Back plate of a lifted tag-reading antenna. It carries everything in the antenna and is the reflecting ground for its patch board. y runs across from the middle, z up from the antenna's foot, depth forward from the plate's rear face.

- Plastic front shell: inside 532 mm wide, z = 2 to 293 at the rear, narrowing 3 degrees forward, inner corners 5 mm. M3 screws at y = ±170, depth 12, top and bottom.
- Board: rear face at depth 14; held at (0 and ±232, 100 and 244) and (±137, 172). Coaxial jack, 6.35 mm thread, at (-68, 172), earthed to the plate.
- Lift arm: M5 at y = 67, z = 216, 235, 254. Bracing behind: M4 at (±140, 60 and 270).
- Camera: M3 at (0, 60 and 80). Stop: M4 at (±7, 281.5). Leads pass at (100, 45).
- 100 N knock at one end, taken by the bracing.
- 60 a year.

A ground plane must conduct, lie flat and hold the board at an even distance. I laser cut it from 2 mm aluminium 5052, so 12 mm of air remain in front of it.

Top and bottom edges are bent forward as 19 mm flanges. They lean inward by 3 degrees, like the shell, so the shell lies flat on them. Each flange has two 4.2 mm holes for pressed-in M3 nuts, because nobody can reach a loose nut once the shell is on. The ends need no flange. The flanges stop 5 mm short of the plate's ends, which clears the shell's round corners.

Eight reamed 4.2 mm holes take pressed-in standoffs for the board, and a 6.5 mm hole takes the jack. The plate is powder coated, but it stays bare round jack and standoffs, where the earth must make contact. The leads pass a 13 mm hole with a grommet. The knock goes through four 4.5 mm holes into the bracing, so 2 mm is enough.

The part in build123d (millimetres):

```python
"""Lower antenna back. x is the depth, forward from the plate's rear face.

FRONT and REAR are the robot's: the antenna looks out at its rear, so REAR is the antenna's forward.
The robot has a lower and an upper antenna; where places come in pairs, the first is this plate's.
"""

import math
from build123d import *

UP = (0, 0, 1)
FRONT = (-1, 0, 0)
REAR = (1, 0, 0)
TRAIL = (0, 1, 0)
SIDES = (1, -1)
CLEAR = {3: 3.4, 4: 4.5, 5: 5.5, 6: 6.6, 8: 9}
SHEET = 2
DECK_Z = 190
MAST = (80, 40)
MAST_Y = 11
BLOCK = (34, 28, 61.4)
BUFFER_HIGH = 20
STOP_HIGH = 15
STOP_SCREWS = [(7, 11), (-7, 11)]
PARK_Z = DECK_Z + BUFFER_HIGH
ARM_T = 16
ARM_Y = MAST_Y + MAST[1] / 2 + BLOCK[1] + ARM_T / 2
NOSE_AT = 60
UPPER_ARM_Z = 1405
ARM_SCREWS = [(0, -19), (0, 0), (0, 19)]
MOUNT_SCREWS = [(side * 140 - ARM_Y, z) for z in (-175, 35) for side in SIDES]  # from the arm
ANTENNA_HALF = 268
POD_HIGH = 140
LOWER_HIGH = 295
LOWER_PARK = 35
UPPER_PARK = 1100
RADOME_WALL = 2
RADOME_DRAFT = 3
BACK_FLANGE = 19
RADOME_SCREW_X = 12
RADOME_SCREW_Y = 170
GROMMET_D = 13
PATCH_X = 137
PATCH_HOLES = [(x, y) for x in (-232, 0, 232) for y in (-72, 72)] + [(side * PATCH_X, 0) for side in SIDES]
PATCH_FEED = (-68, 0)
SMA_HOLE = 6.5
BOARD_OFF, SHELF_CAMERA_SCREWS = 63, [(0, 10), (0, -10)]  # from the lower arm to the board's middle
GROMMET_Y, GROMMET_Z = 100, 45  # where the leads enter a pod
ANTENNA_GAP = 25
STANDOFF = 14
STANDOFF_D = 4.2


def slope(degrees):
    return math.tan(math.radians(degrees))


def at(x, y, z, out=UP):
    """A place whose z points along out. Its x lies as nearly along +x as it can, or along +y where out itself runs along x."""
    out = Vector(out).normalized()
    along = Vector(TRAIL) if abs(out.X) > 0.95 else Vector(REAR)
    return Plane((x, y, z), x_dir=along - out * along.dot(out), z_dir=out).location


def level(points, z, out=UP):
    return [at(x, y, z, out) for x, y in points]


def each(places, inner):
    return [p * q for p in places for q in inner]


def block(x0, x1, y0, y1, z0, z1, mode=Mode.ADD):
    with Locations(((x0 + x1) / 2, (y0 + y1) / 2, (z0 + z1) / 2)):
        Box(abs(x1 - x0), abs(y1 - y0), abs(z1 - z0), mode=mode)


def outline(points, mode=Mode.ADD):
    turn = sum(a[0] * b[1] - b[0] * a[1] for a, b in zip(points, [*points[1:], points[0]]))
    Polygon(*(points if turn > 0 else points[::-1]), align=None, mode=mode)


def rod(d, z0, z1, places=(Location(),), mode=Mode.ADD):
    with Locations(*each(places, [Pos(0, 0, (z0 + z1) / 2)])):
        Cylinder(d / 2, abs(z1 - z0), mode=mode)


def bore(places, d, depth, above=0):
    rod(d, -depth, above, places, Mode.SUBTRACT)


def near(vertices, points):
    return [v for v in vertices if any(math.dist((v.X, v.Y), p) < 0.01 for p in points)]


def folded(plane, points, t, radius=None):
    """The section of a bent strip: the metal lies to the left of the line through the points."""
    radius, line = radius or t, [Vector(*p) for p in points]
    ways = [(b - a).normalized() for a, b in zip(line, line[1:])]
    lefts = [Vector(-w.Y, w.X) for w in ways]
    other = [p + (a + b) * (t / (1 + a.dot(b))) for p, a, b in zip(line, [lefts[0], *lefts], [*lefts, lefts[-1]])]
    with BuildSketch(plane) as s:
        outline([(p.X, p.Y) for p in line + other[::-1]])
        for a, b, p, q in zip(ways, ways[1:], line[1:], other[1:]):
            outer, inner = (p, q) if a.cross(b).Z > 0 else (q, p)
            fillet(near(s.vertices(), [(outer.X, outer.Y)]), radius + t)
            fillet(near(s.vertices(), [(inner.X, inner.Y)]), radius)
    return s.sketch


def radome_screws(high):
    k = slope(RADOME_DRAFT)
    return [at(RADOME_SCREW_X, side * RADOME_SCREW_Y, z - way * RADOME_SCREW_X * k, (k, 0, way)) for z, way in ((high, 1), (0, -1)) for side in SIDES]


def mount_places():
    """Where the lower carriage and the upper arm hold their antenna's back."""
    return at(0, ARM_Y, PARK_Z + NOSE_AT - LOWER_PARK, REAR), at(0, -ARM_Y, UPPER_ARM_Z - UPPER_PARK, REAR)


def patch_place():
    """Each board sits as low as the shelf camera lets it. In the lower antenna its notch lies over the arm's screws."""
    return at(STANDOFF, 0, mount_places()[0].position.Z - BOARD_OFF, REAR)


def feed_place():
    return patch_place() * Pos(*PATCH_FEED, -STANDOFF)


def grommet_places():
    return [at(0, side * GROMMET_Y, GROMMET_Z, REAR) for side in SIDES]


def antenna_stop_places():
    """Their buffers meet while the radomes are still apart."""
    inset = STOP_HIGH - ANTENNA_GAP / 2
    return at(0, 0, LOWER_HIGH - inset, FRONT), at(0, 0, inset, FRONT) * Rot(0, 0, 180)


def mount_screws(mount):
    side = math.copysign(1, mount.position.Y)
    return each([mount], [at(side * x, y, SHEET) for x, y in MOUNT_SCREWS])


high = LOWER_HIGH
k = 0

rise, wall = BACK_FLANGE * slope(RADOME_DRAFT), RADOME_WALL + 0.02
half, mount = ANTENNA_HALF - RADOME_WALL - 0.7, mount_places()[k]
with BuildPart() as p:
    edge = [(BACK_FLANGE, high - wall - rise), (0, high - wall), (0, wall), (BACK_FLANGE, wall + rise)]
    extrude(folded(Plane.XZ, edge, SHEET), half - 5, both=True)
    block(0, SHEET, -half, half, wall + 6, high - wall - 6)
    bore(each([patch_place()], level(PATCH_HOLES, 0)), STANDOFF_D, STANDOFF)
    bore([feed_place()], SMA_HOLE, 0, SHEET)
    bore(each([at(0, 0, POD_HIGH / 2, FRONT)], level(SHELF_CAMERA_SCREWS, 0)), CLEAR[3], SHEET)
    bore(each([mount], level(ARM_SCREWS, SHEET)), CLEAR[5], SHEET)
    bore(mount_screws(mount) + each([antenna_stop_places()[k]], level(STOP_SCREWS, 0)), CLEAR[4], SHEET)
    bore([grommet_places()[k]], GROMMET_D, 0, SHEET)
    bore(radome_screws(high), STANDOFF_D, 6)

result = p.part
```
